Needed: a lid for a pool robot's dirt basket, by which the basket is also carried. x from the centre plane, y rearward, z up.
- Basket rim: top at z 194, 2.5 thick; outline x ±99.5, y -86.5 to 44.5, corners 50.5 in front and 28.5 behind. Its wall, 2 thick, begins 2.5 inside the rim's edge.
- Full of water the basket weighs 35 N, which hangs from this part.
- Opened and shut by wet hands, without tools.
- The robot's deck leaves x ±107 free for a width of 30 at y -10.
- A float in the robot's lid holds the basket down at z 227.5; its pocket is x ±54, y -36 and rearward.
- Air must escape when the basket is lowered into water.
- Chlorinated and salt water, sun when emptied; 30,000 a year.

Catches that bend at every emptying point to polypropylene, which flexes often without cracking, so plate, handle and catches are one moulding.

The plate is 2 mm, with a lip 4 deep that centres it in the basket. Behind the handle the draft of the finger room cuts into the plate over a width of 90, and leaves 1.3 mm at the rear edge. The handle is an arch 96 wide at its foot and 18 across, up to z 227, half a millimetre under the float. There are 27 mm of finger room below it. Its bar is 3.5 thick. With 35 N in the middle of 83 mm and the ends free to turn, it bends at 35 x 83 / 4 = 726 N mm, or 21 MPa; PP yields at about 30.

A short straight catch would be stiff and strained. Each catch therefore rises 10 mm above the plate, loops over, and hangs down past the rim with a barb under it. The long path bends gently, and I estimate 5 N at the tab to free it. The tabs reach x ±105.5, inside the room at the deck. Two 4 mm holes let the air out.

The part in CadQuery (millimetres):

```python
"""Basket cover."""

from math import hypot, radians, tan
import cadquery as cq

DRAFT = 1
LEAST = 0.55
BASKET_TOP = 194
BASKET = [(-97, -84, 48), (97, -84, 48), (97, 42, 26), (-97, 42, 26)]  # at the top
COVER_HOOK_Y, HANDLE_X, HANDLE_Y, HANDLE_W, HANDLE_T, HANDLE_TOP = -10, 48, -21, 18, 3.5, 227
CATCH_W, CATCH_RISE, CATCH_TAB, COVER_VENT_X = 28, 12, 14, 70
CATCH_LEG = [(0.6, -7.5), (-0.4, CATCH_RISE - 2)]  # its inner face: out from the basket's rim, up from its top


def slope(angle):
    return tan(radians(angle))


def basket_outline(inset):
    """The basket's outline at its top, drawn inset further in."""
    (_, front, front_r), (x, rear, rear_r) = BASKET[1], BASKET[2]
    x, front, rear = x - inset, front + inset, rear - inset
    return (
        cq.Sketch()
        .polygon([(-x, front), (x, front), (x, rear), (-x, rear), (-x, front)])
        .vertices("<Y")
        .fillet(front_r - inset)
        .reset()
        .vertices(">Y")
        .fillet(rear_r - inset)
        .reset()
    )


def loft_outlines(plane, first, last, distance):
    """A straight-sided solid from one outline on the plane to another at a distance along its normal."""
    return plane.placeSketch(first, last.moved(cq.Location(cq.Vector(0, 0, distance)))).loft(ruled=True)


def drafted_box(length, width, z0, z1, draft, at=(0, 0)):
    """A box of length x width at z0, drawn to z1; it narrows by the draft on its way."""
    inset = (z1 - z0) * slope(draft)
    return (
        cq.Workplane("XY", origin=(at[0], at[1], z0))
        .rect(length, width)
        .workplane(offset=z1 - z0)
        .rect(length - 2 * inset, width - 2 * inset)
        .loft(ruled=True)
    )


def handle_arch(inset, grow=0):
    """The arch of the handle; grow moves all its sides outward."""
    bottom, top = BASKET_TOP + 2, HANDLE_TOP - inset
    lean = 3 / (top - bottom)
    side = HANDLE_X - inset + grow * hypot(1, lean)
    x0, x1 = side + grow * lean, side - 3 - grow * lean
    bottom, top = bottom - grow, top + grow
    return (
        cq.Sketch()
        .polygon([(-x0, bottom), (x0, bottom), (x1, top), (-x1, top), (-x0, bottom)])
        .vertices(">Y")
        .fillet(12 - inset + grow)
        .reset()
    )


def finger_room():
    """The room under the basket's handle; it widens toward the rear."""
    front = HANDLE_Y - HANDLE_W / 2
    length = 100 - front
    return loft_outlines(
        cq.Workplane("XZ", origin=(0, front, 0)),
        handle_arch(HANDLE_T),
        handle_arch(HANDLE_T, length * slope(LEAST)),
        -length,
    )


def across_catch(profile):
    """A profile (out from the basket's rim, up from its top) over the width of the left catch."""
    edge = BASKET[1][0] + 2.5
    width = drafted_box(300, CATCH_W, BASKET_TOP - CATCH_TAB, BASKET_TOP + CATCH_RISE, 3, (0, COVER_HOOK_Y))
    return (
        cq.Workplane("XZ")
        .polyline([(edge + x, BASKET_TOP + z) for x, z in profile])
        .close()
        .extrude(100, both=True)
        .intersect(width)
    )


def catch_window():
    """Over the barb."""
    edge = BASKET[1][0] + 2.5
    low, high = BASKET_TOP - 2.6, BASKET_TOP + CATCH_RISE + 1
    return drafted_box(3.4, 14, low, high, -3, (edge + 0.3, COVER_HOOK_Y)).intersect(
        drafted_box(2 * (edge + 0.3), 100, low, high, -LEAST)
    )


def make_basket_cover():
    z, edge, top, tab = BASKET_TOP, BASKET[1][0] + 2.5, CATCH_RISE, -CATCH_TAB
    base = cq.Workplane("XY", origin=(0, 0, z))
    plate = base.placeSketch(basket_outline(-2.5)).extrude(2)
    rim = loft_outlines(base, basket_outline(2.3), basket_outline(2.3 + 4 * slope(4)), -4).cut(
        loft_outlines(base, basket_outline(4), basket_outline(4 - 4 * slope(DRAFT)), -4)
    )
    handle = (
        cq.Workplane("XZ")
        .placeSketch(handle_arch(0))
        .extrude(99, both=True)
        .intersect(drafted_box(200, HANDLE_W, z + 2, HANDLE_TOP, DRAFT, (0, HANDLE_Y)))
    )
    part = plate.union(rim).union(handle).cut(finger_room())

    # Vents for the air under it, and a notch for each catch
    vents = base.pushPoints([(-COVER_VENT_X, HANDLE_Y), (COVER_VENT_X, HANDLE_Y)]).circle(2).extrude(2)
    notches = (
        base.pushPoints([(-edge + 1.3, COVER_HOOK_Y), (edge - 1.3, COVER_HOOK_Y)])
        .rect(4.6, CATCH_W + 3)
        .extrude(2)
    )
    part = part.cut(vents).cut(notches)

    # Each catch rises from the plate and hangs down past the basket's rim; about 5 N at its tab free the barb
    loop = [(-5.6, 2), (-5.4, top), (1.6, top), (2.6, -7), (6, tab + 1), (6, tab), (4.2, tab), *CATCH_LEG, (-3.45, top - 2), (-3.6, 2)]
    barb = (
        cq.Workplane("XZ", origin=(0, COVER_HOOK_Y + 7, 0))
        .polyline([(edge + 0.8, z - 2.6), (edge + 0.8, z - 6.6), (edge - 0.8, z - 3.2), (edge - 0.8, z - 2.6)])
        .close()
        .extrude(14)
    )
    catch = across_catch(loop).union(barb)
    part = part.union(catch).union(catch.mirror("YZ"))
    window = catch_window()
    return part.cut(window).cut(window.mirror("YZ"))


result = make_basket_cover()
```
